A dock's 230 V suction motor, 1.05 kg, needs a housing that holds it upright and lets its exhaust out. Zero is the top of three screw bosses in the dock's base, at (0, 33), (29, -16) and (-29, -16) mm from the motor's axis. The motor starts at 10.6 mm in a rubber cradle of 24.3 mm radius; its body has 35 mm radius up to 75 mm, its fan 52 mm from 77 to 105 mm. Exhaust leaves the fan's underside at 38 to 48 mm radius. Two 2 mm mains leads come up to the motor from below, 32 mm from its axis and 20° from +x. A floor at 116 mm, with screws at (60, 6) and (-28, -54), covers about two thirds of the top and presses on the motor through a foam ring; the rest of the top is open to the dock's inside. An air duct and its mount, up to 42 mm high, come within 44 mm of the axis. 60,000 a year.

The neighbouring duct leaves little room low down, while the fan needs more higher up, so the cup is stepped. It is 40 to 41 mm in outside radius below, and 56 to 57 mm above the step at 70.6 mm. Both parts keep at least 1.7 mm from the motor, which may move in its rubber.

A ring 4 mm high on the floor grips the cradle, and the foam ring above steadies the motor's top. Three holes in the floor take the screws into the base, and two bosses outside the upper wall take those from the floor above.

Eight slots in the step, about 1,780 mm² together, let the fan's exhaust down outside the lower wall. Where the top is open, some exhaust also rises past the fan into the dock. Air that passes the motor leaves by six 8 mm holes in the floor; the one at 20° also lets the mains leads in. The walls are 2.7 mm and widen upward, so the core draws straight out with no slides. A mains motor can overheat, so I choose flame-retardant PC-ABS.

The model, in build123d:

```python
"""Fan cup. Its origin is on the motor's axis, 20 mm below the top of the base's screw bosses."""

import math
from build123d import *

WALL = 2.0
DRAFT = 0.6  # degrees, on the two screw bosses
SCREW = {"d": 2.9, "head": 5.5, "pilot": 2.3, "clear": 3.3, "boss": 5.6}  # thread-forming ST2.9
CHAMBER_Z = 136
MOTOR_Z = 30.6
CUP_Z = 20
CUP_FEET, CUP_BOSSES = [(0, 33), (29, -16), (-29, -16)], [(60, 6), (-28, -54)]
PLANES = {"x": (Plane.YZ, 1), "y": (Plane.XZ, -1), "z": (Plane.XY, 1)}


def poly(points, r=0):
    turn = sum(a[0] * b[1] - b[0] * a[1] for a, b in zip(points, [*points[1:], points[0]]))
    face = Face(Wire.make_polygon([(x, y, 0) for x, y in (points if turn > 0 else points[::-1])]))
    return face.fillet_2d(r, face.vertices()) if r else face


def disc(at, d):
    return Face(Wire.make_circle(d / 2, Plane((at[0], at[1], 0))))


def discs(spots, d):
    return [disc(at, d) for at in spots]


def toward(at, length, angle):
    return at[0] + length * math.cos(math.radians(angle)), at[1] + length * math.sin(math.radians(angle))


def link(a, ra, b, rb=None):
    """The outline round two circles: a slot, an oval or a gear case."""
    rb = rb or ra
    way, spread = math.degrees(math.atan2(b[1] - a[1], b[0] - a[0])), math.degrees(math.acos((ra - rb) / math.dist(a, b)))
    p, q = [toward(a, ra, way + t) for t in (spread, 180, -spread)], [toward(b, rb, way + t) for t in (-spread, 0, spread)]
    return Face(Wire([Edge.make_three_point_arc(*p), Edge.make_line(p[2], q[0]), Edge.make_three_point_arc(*q), Edge.make_line(q[2], p[0])]))


def patterned(face, count):
    return [face.rotate(Axis.Z, 360 * k / count) for k in range(count)]


def pad(sketch, start, end, draft=DRAFT, axis="z", mode=Mode.ADD):
    """Extrudes a sketch from start to end along an axis, narrowing by the draft. Sketches along x are (y, z), along y (x, z)."""
    plane, sense = PLANES[axis]
    way = plane.z_dir * math.copysign(1, sense * (end - start))
    faces = [plane.offset(sense * start) * face for face in (sketch if isinstance(sketch, list) else [sketch])]
    return extrude([face if face.normal_at().dot(way) > 0 else -face for face in faces], abs(end - start), taper=draft, mode=mode)


def cut(sketch, start, end, draft=DRAFT, axis="z"):
    return pad(sketch, start, end, draft, axis, Mode.SUBTRACT)


def turned(profile, arc=None, mode=Mode.ADD):
    """Revolves (r, z) points or a face about z; arc gives the angles from -y between which it runs."""
    face = Plane.XZ * (profile if isinstance(profile, Face) else poly(profile))
    return revolve(face.rotate(Axis.Z, arc[0] - 90) if arc else face, Axis.Z, arc[1] - arc[0] if arc else 360, mode=mode)


def holes(spots, d, start, end, axis="z"):
    cut(discs(spots, d), start, end, 0, axis)


CUP_STEP = MOTOR_Z + 60

floor = CUP_Z + WALL
with BuildPart() as part:
    turned([(0, CUP_Z), (40, CUP_Z), (41, CUP_STEP), (56.4, CUP_STEP), (57, CHAMBER_Z), (54.3, CHAMBER_Z), (53.7, CUP_STEP + WALL), (38.3, CUP_STEP + WALL), (37.3, floor), (0, floor)])
    turned([(24, floor), (25.6, floor), (25.5, floor + 4), (24.1, floor + 4)])
    pad([link(at, 3, (at[0] * 0.945, at[1] * 0.945), 1.6) for at in CUP_BOSSES], CHAMBER_Z, CHAMBER_Z - 11)
    holes(CUP_BOSSES, SCREW["pilot"], CHAMBER_Z - 11, CHAMBER_Z)
    cut(patterned(link(toward((0, 0), 48, -11), 4.4, toward((0, 0), 48, 11)), 8), CUP_STEP, CUP_STEP + WALL, 0)
    holes(CUP_FEET, SCREW["clear"], CUP_Z, floor)
    holes([toward((0, 0), 32, angle) for angle in (20, 45, 135, 160, 250, 290)], 8, CUP_Z, floor)

result = part.part
```
